Between a torch holder and the bar that carries it we need a bracket that lets the torch tilt 45 degrees each way. Datum is the tilt axis, which is level and runs front to back, at the face where holder and bracket meet.

The holder's ear is 34 mm across and lies behind that face. A 9.96 mm stud comes forward through the bracket, and a knob on it clamps a 20 mm washer against the bracket's front, 12 mm from the face. The bar comes from the right, 6 mm behind the face and level with the tilt axis. It ends in a 14.96 mm spigot, 21 mm long, with its shoulder at 48 mm; a vertical 5.1 mm hole crosses the spigot 12 mm from the shoulder.

The torch weighs 22 N, 49 mm left of the axis. There must be no play on the bar. Hot spatter; 600 a year.

The part is a flat ear joined to a block, which a gravity die makes in one pull with the parting along the ear's rear face. A356 is ample for the load, which grows from 1.1 N m at the tilt axis to 2.1 N m at the bar's shoulder, 97 mm from the torch.

The ear matches the holder's at 34 mm, so the clamp grips on the largest ring available. It is 12 mm thick and reamed 10 mm. Behind the joint face the block starts 19.5 mm from the axis, which leaves the holder's ear 2.5 mm of room to turn.

The block is 24 mm high and bored 15 mm, 21.5 mm deep, so the bar's shoulder seats before its end does. A plain bore would leave the spigot 0.04 mm loose, and the torch would magnify that. So I slit the block's rear wall, 3.2 mm wide, into the bore. The M5 bolt through the bar's cross hole then closes the socket on the spigot as well as keeping it from turning. Its head and nut sit on milled seats, 21.2 mm apart.

CAD program (CadQuery, mm):

```python
"""Bevel bracket."""

import math
import cadquery as cq

SIDES = (-1, 1)
DRAFT = 1.5
LEAN = math.tan(math.radians(DRAFT))
STOCK = 1  # on cast faces that are machined
BAR_X = (-140, 295)
BAR_SPIGOT_L = 21
BRACKET_BOLT_OUT = 12  # from the shoulder of either spigot: the bracket fits both ends of the bar
BRACKET_BOLT_X = BAR_X[0] - BRACKET_BOLT_OUT
PIVOT_X = -188
TORCH_Y = -6
EAR_D = 34
EAR_T = 12
WEB_H = 24
BRACKET_X, BRACKET_BACK = (EAR_D / 2 + 3, BAR_X[0] - PIVOT_X), 18
PIVOT_HOLE_D, PIVOT_HOLE_LEAD = 10, 0.4
BRACKET_SOCKET_D, BRACKET_SOCKET_LEAD = 15, 0.5
BRACKET_SOCKET_DEPTH = BAR_SPIGOT_L + 0.5
BRACKET_SOCKET_PILOT_D, BRACKET_SOCKET_PILOT_DEPTH = BRACKET_SOCKET_D - 0.5, BRACKET_SOCKET_DEPTH + 1
BRACKET_SEAT_Z = WEB_H / 2 - 1.4
BRACKET_SEAT_D = 13
BRACKET_BOLT_HOLE_D = 5.1
BRACKET_SLIT_Y, BRACKET_SLIT = 13, 3.2  # lets the bolt close the socket on the bar


def block(x, y, z):
    """A box between two values along each axis."""
    return cq.Workplane("XY", origin=(x[0], y[0], z[0])).box(
        x[1] - x[0], y[1] - y[0], z[1] - z[0], centered=False
    )


def cast_block(x, y, z, radius):
    """A block with rounded edges and draft both ways from the parting at y = 0."""
    profile = cq.Sketch().rect(x[1] - x[0], z[1] - z[0]).vertices().fillet(radius + 1.5)
    middle = (sum(x) / 2, 0, sum(z) / 2)
    front, back = [
        cq.Workplane(cq.Plane(middle, (1, 0, 0), (0, math.copysign(1, reach), 0)))
        .placeSketch(profile)
        .extrude(abs(reach), taper=DRAFT)
        for reach in y
    ]
    lump = front.union(back)
    for reach, end in zip(y, ("<Y", ">Y")):
        if abs(reach) > 2 * radius:
            lump = lump.faces(end).edges().fillet(radius)
    return lump


def cast_ear(x, y):
    """A round ear about an axis along y, with draft both ways from y = 0."""
    front, back = [
        cq.Workplane(
            obj=cq.Solid.makeCone(
                EAR_D / 2,
                EAR_D / 2 - abs(reach) * LEAN,
                abs(reach),
                cq.Vector(x, 0, 0),
                cq.Vector(0, math.copysign(1, reach), 0),
            )
        )
        for reach in y
    ]
    return front.union(back)


def bracket_casting():
    front, end, z = -EAR_T - STOCK, BRACKET_X[1] + 1.5 * STOCK, (-WEB_H / 2, WEB_H / 2)
    return (
        cast_block((BRACKET_X[0], end), (1 - EAR_T, BRACKET_BACK), z, 1.5)
        .union(cast_block((0, BRACKET_X[0] + 6), (2 - EAR_T, STOCK), (z[0] + 2, z[1] - 2), 1.5))
        .union(cast_ear(0, (front, STOCK)))
    )


bracket = (
    bracket_casting()
    .intersect(block((-EAR_D, BRACKET_X[1]), (-EAR_T, EAR_D), (-EAR_D, EAR_D)))
    .cut(block((-EAR_D, BRACKET_X[0] - 0.5), (0, EAR_D), (-EAR_D, EAR_D)))
    .cut(block((0, BRACKET_X[1]), (BRACKET_SLIT_Y, EAR_D), (-BRACKET_SLIT / 2, BRACKET_SLIT / 2)))
)

# pivot hole
bracket = (
    bracket.copyWorkplane(cq.Workplane("ZX"))
    .pushPoints([(0, 0)])
    .cskHole(PIVOT_HOLE_D, PIVOT_HOLE_D + 2 * PIVOT_HOLE_LEAD, 90)
)

# socket for the bar's spigot
socket_mouth = cq.Workplane("YZ", origin=(BRACKET_X[1], -TORCH_Y, 0))
bracket = (
    bracket.copyWorkplane(socket_mouth)
    .pushPoints([(0, 0)])
    .cskHole(BRACKET_SOCKET_D, BRACKET_SOCKET_D + 2 * BRACKET_SOCKET_LEAD, 90, depth=BRACKET_SOCKET_DEPTH)
    .copyWorkplane(socket_mouth)
    .pushPoints([(0, 0)])
    .hole(BRACKET_SOCKET_PILOT_D, BRACKET_SOCKET_PILOT_DEPTH)
)

# bolt hole and its seats, from either side into the socket
for s in SIDES:
    seat = cq.Plane((BRACKET_BOLT_X - PIVOT_X, -TORCH_Y, s * WEB_H / 2), (1, 0, 0), (0, 0, s))
    bracket = (
        bracket.copyWorkplane(cq.Workplane(seat))
        .pushPoints([(0, 0)])
        .cboreHole(BRACKET_BOLT_HOLE_D, BRACKET_SEAT_D, WEB_H / 2 - BRACKET_SEAT_Z, depth=WEB_H / 2)
    )

result = bracket
```
